Background: a belt conveyor of about 34 kg stands low in an aluminium frame, on three members that also tie the frame's two long rails together.

Requirements, measured from the member's middle:
- It spans the 540 mm between the long rails, which are 40 x 40 mm profile, slot 8
- At each end an M8 screw comes through the long rail on its centre line and stands out 21.5 mm
- Its top lies level with the rails' tops
- The conveyor's feet stand on top, held by M6 screws at 211 and 237 mm on one side and at 221 and 247 mm on the other; they must be adjustable across the frame
- Load: about 110 N each, at rest, half on each foot; it comes down the feet's uprights, at their inner ends, 185 mm from the middle on the first side and 195 mm on the other
- Three a year, for one cell

The feet need M6 fixings that can shift along the member, and the top must be level with 40 mm rails. A length of the same 40 x 40 mm slot profile gives both: slot nuts go anywhere along it, and no height has to be made up.

It is sawn to 540 mm from 6063-T6. The square cut matters most, because the end faces set the frame's width and angle. Each end is tapped M8 in the core, 35 mm deep, for the 21.5 mm of screw that arrives there.

Strength decides nothing. The load comes down at most 85 mm from an end, so the bending moment is only about 55 N x 85 mm = 4.7 N m. No other holes are drilled.

The part in FreeCAD (millimetres):

```python
"""Cross rail."""

import FreeCAD as App
import Part
from FreeCAD import Vector

CORE = {3: 2.5, 4: 3.3, 5: 4.2, 6: 5, 8: 6.8}  # tap drills
PROFILE = 40  # slot profile 40 x 40, slot 8
HALF = PROFILE / 2
SLOT_W, SLOT_LIP, SLOT_ROOM, SLOT_DEEP, SLOT_FLOOR = 8.2, 4.5, 20.6, 11.5, 13.6
CORNER_VOID, CORNER_WALL, CORNER_R = 6, 2, 2
CORE_THREAD = 35
FRAME_D = 620
CROSS_L = FRAME_D - 2 * PROFILE


def profile_outline():
    """The corners of the slot profile's section, and of its four corner voids."""
    knee = HALF - SLOT_DEEP + (SLOT_ROOM - SLOT_FLOOR) / 2
    slot = [(SLOT_W / 2, HALF), (SLOT_W / 2, HALF - SLOT_LIP), (SLOT_ROOM / 2, HALF - SLOT_LIP), (SLOT_ROOM / 2, knee), (SLOT_FLOOR / 2, HALF - SLOT_DEEP)]
    side = [(HALF, HALF), *slot, *[(-u, v) for u, v in reversed(slot)]]
    void = [(HALF - CORNER_WALL - CORNER_VOID / 2 + u * CORNER_VOID / 2, HALF - CORNER_WALL - CORNER_VOID / 2 + v * CORNER_VOID / 2) for u, v in ((1, 1), (-1, 1), (-1, -1), (1, -1))]
    quarters = [lambda u, v: (u, v), lambda u, v: (-v, u), lambda u, v: (-u, -v), lambda u, v: (v, -u)]
    return [turn(*p) for turn in quarters for p in side], [[turn(*p) for p in void] for turn in quarters]


def prism(points, length):
    """A closed outline in YZ, extruded along X and centred on the origin."""
    corners = [Vector(-length / 2, y, z) for y, z in points]
    return Part.Face(Part.makePolygon(corners + corners[:1])).extrude(Vector(length, 0, 0))


def end_threads(length, deep=CORE_THREAD):
    return [Part.makeCylinder(8 / 2, deep, Vector(-way * length / 2, 0, 0), Vector(way, 0, 0)) for way in (1, -1)]


length = CROSS_L

outline, voids = profile_outline()
bar = prism(outline, length)
corners = [
    e for e in bar.Edges
    if abs(abs(e.CenterOfMass.y) - HALF) < 1e-3 and abs(abs(e.CenterOfMass.z) - HALF) < 1e-3
]
bar = bar.makeFillet(CORNER_R, corners)

for void in voids:
    bar = bar.cut(prism(void, length))
bar = bar.cut(Part.makeCylinder(CORE[8] / 2, length, Vector(-length / 2, 0, 0), Vector(1, 0, 0)))
for thread in end_threads(length):
    bar = bar.cut(thread)

result = bar
Part.show(result)
```
